This part lifts two gripping arms by 14 mm inside a disc machine. Datum: midway between two fixed 4 mm steel posts at x ±24; y rearward; z = 0 on their lower stops.

Clips at z 63 must end its travel at 15 mm. Return springs, 5.2 across, press it down from these clips with 1.2 N each at most; fitted length 28. The arms hang on pivots at (±66.5, 18), bores 5.2 narrowing to 4.9, z 14 to 26.8; a collar-head screw for plastics, 2.2 x 8, holds each from below. Springs, 5 across, 4.6 N, push them outward from x ±52 at y 5, z 24. Shut arms need a stop at (±25, 16.5).

A cam on an axis along x, at y 10, z 18, lifts it with a finger 2 thick at x −5, reaching 19 mm; this part must stop the finger 5° past top. Steel cheeks stand 146 apart. Humidity 30 to 70 %. 3,000 a year.

The finger lifts off centre, so jamming comes first. The right post only keeps the part from turning; the left one guides. At the top the finger pushes 19 mm beside and 10 mm behind it, 21.5 mm in all. A sleeve 35 mm long then locks only above a friction of 35 / (2 x 21.5) = 0.81. Its bore is drilled and reamed to 4.1 mm after moulding. The right sleeve is a slot, 0.6 mm longer across, so the part may swell without binding.

Nylon is tough, and slides on greased steel. The body is a 2.5 mm plate, 142 mm wide, stiffened by two ribs. Cups over the sleeves hold the return springs, and their rims at z 48 meet the clips after 15 mm.

A rib with its underside at z 23 rests 14 mm below the finger's highest reach. Beside it a lug catches the finger past top. Pivot stubs, spring pegs and arm stops are moulded on.

CAD program (CadQuery, mm):

```python
"""Carriage, lowered, in the machine's coordinates: the brief's datum lies at (0, -94, 102), with its axes the same way."""

from math import radians, sin, tan
import cadquery as cq

SIDES = (1, -1)
WALL = 2.5
DRAFT = 1
FINE_DRAFT = 0.6
RUN, END_PLAY = 0.2, 0.5  # on a running diameter, and along it
SMALL_PILOT_D = 1.7
CAM_Y, CAM_Z, CAM_BASE_R, CAM_TIP_R, CAM_TURN, CAM_STOP = -84, 120, 5, 3, 180, 185
LIFT = 14
TRACK_HALF = 4
FINGER_T = 2
POST_AT = (24, -94)
POST_D = 4
SLEEVE_Z, SLEEVE_TOP, SLEEVE_BORE, CARRIAGE_Z = 102, 137, 4.1, 129
CUP_TOP, CUP_BORE = 150, 6
PIVOT_AT = (66.5, -76)
PIVOT_D = 5
HUB_Z = 116
ARM_SPLIT = 126
TAIL_FACE = -1.5
ARM_STOP_X = 25
ARM_UNDER = ARM_SPLIT - 1
SPRING_Y = -89
SPRING_SEAT_X = 52


def slope(angle):
    return tan(radians(angle))


def block(x0, x1, y0, y1, z0, z1, taper):
    """A rectangular block from z0 to z1; with taper, its draft, it narrows on the way."""
    return (
        cq.Workplane("XY", origin=((x0 + x1) / 2, (y0 + y1) / 2, z0))
        .rect(abs(x1 - x0), abs(y1 - y0))
        .extrude(z1 - z0, taper=taper)
    )


def disc(at, z0, z1, d, taper=0):
    """A round piece, d across at z0; with taper, its draft, it narrows on the way to z1."""
    return cq.Workplane("XY", origin=(*at, z0)).circle(d / 2).extrude(z1 - z0, taper=taper)


def boss(at, root, tip, d):
    """A drafted round boss, d across at its tip."""
    return disc(at, root, tip, d + 2 * abs(tip - root) * slope(FINE_DRAFT), FINE_DRAFT)


FINGER_X = -TRACK_HALF - FINGER_T / 2
POSTS = [(s * POST_AT[0], POST_AT[1]) for s in SIDES]
FINGER_REACH = LIFT + CAM_BASE_R - CAM_TIP_R
CAM_STOP_Y = CAM_Y + CAM_TIP_R + FINGER_REACH * sin(radians(CAM_STOP - CAM_TURN))
PEG, CARRIAGE_MID = (3.4, 2.5), CARRIAGE_Z + WALL / 2

top = CARRIAGE_Z + WALL
half_outline = [(71, -71.5), (71, -81), (SPRING_SEAT_X, -84.5), (SPRING_SEAT_X, -96), (12, -103)]
carriage = (
    cq.Workplane("XY", origin=(0, 0, CARRIAGE_Z))
    .polyline(half_outline + [(-x, y) for x, y in reversed(half_outline)])
    .close()
    .extrude(WALL)
    .edges("|Z")
    .filter(lambda e: abs(e.Center().x) > 70 or round(e.Center().y) == -96)
    .fillet(2)
    .edges("|Z and <Y")
    .fillet(3)
)
for y, half in ((-74, 68), (POST_AT[1], SPRING_SEAT_X - 2)):
    carriage = carriage.union(block(-half, half, y - 0.8, y + 0.8, top, top + 4.5, DRAFT))

# the rib that the cam's finger lifts, a cheek that keeps the cam on its shaft, and the lug that stops the finger short of the left arm's tail
cheek, rib_z, back = FINGER_X - FINGER_T / 2 - END_PLAY, CAM_Z + CAM_BASE_R, PIVOT_AT[1] + TAIL_FACE - 0.3
carriage = (
    carriage
    .union(block(cheek - 0.5, FINGER_X + 0.9, -102, CAM_STOP_Y + 0.5, CARRIAGE_Z, rib_z, DRAFT))
    .union(block(cheek - 1.5, cheek + 0.1, -94, back - 0.1, CARRIAGE_Z, CAM_Z - 4, FINE_DRAFT))
    .union(block(cheek - 0.7, FINGER_X + 0.6, CAM_STOP_Y + 0.05, back, CARRIAGE_Z, rib_z - CAM_TIP_R - 1, FINE_DRAFT))
)

for s in SIDES:
    at, pivot = (s * POST_AT[0], POST_AT[1]), (s * PIVOT_AT[0], PIVOT_AT[1])
    carriage = carriage.union(boss(at, CARRIAGE_Z, SLEEVE_Z, POST_D + 4))
    # the return spring's cup, whose rim is the upper stop; the shut arm's stop
    carriage = (
        carriage
        .union(boss(at, top, CUP_TOP, CUP_BORE + 2.8))
        .cut(disc(at, CUP_TOP, SLEEVE_TOP, CUP_BORE, FINE_DRAFT))
        .union(block(s * (ARM_STOP_X - 3), s * (ARM_STOP_X + 3), pivot[1] + TAIL_FACE - 2, pivot[1] + TAIL_FACE, CARRIAGE_Z, ARM_UNDER, FINE_DRAFT))
    )
    # the arm spring's seat and its peg
    peg = (
        cq.Workplane("YZ", origin=(s * (SPRING_SEAT_X - 1), SPRING_Y, ARM_SPLIT))
        .circle(PEG[0] / 2)
        .extrude(s * (PEG[1] + 1))
    )
    carriage = (
        carriage
        .union(block(s * (SPRING_SEAT_X - 2.8), s * (SPRING_SEAT_X - 0.05), SPRING_Y - 3.2, SPRING_Y + 3.2, CARRIAGE_Z, ARM_SPLIT - 3, FINE_DRAFT))
        .union(peg)
    )
    # the pivot, with a drafted pilot hole and its lead-in
    mouth = HUB_Z - 0.2
    carriage = (
        carriage
        .union(boss(pivot, CARRIAGE_Z, mouth, PIVOT_D - 0.25))
        .cut(disc(pivot, mouth, CARRIAGE_Z, SMALL_PILOT_D, FINE_DRAFT))
        .cut(disc(pivot, mouth, mouth + 0.4, SMALL_PILOT_D + 0.6, 45))
    )

# the left sleeve guides: 35 long and 21.5 from the finger at the top, it can't lock below a friction of 0.8; the right one is a slot, so that nylon may swell; both are greased
carriage = carriage.cut(disc(POSTS[1], SLEEVE_Z, SLEEVE_TOP, SLEEVE_BORE))
for mouth in (SLEEVE_Z, SLEEVE_TOP):
    width = POST_D + RUN + 2 * abs(mouth - CARRIAGE_MID) * slope(FINE_DRAFT)
    carriage = carriage.cut(
        cq.Workplane("XY", origin=(*POSTS[0], mouth))
        .slot2D(width + 0.6, width)
        .extrude(CARRIAGE_MID - mouth, taper=FINE_DRAFT)
    )

result = carriage
```
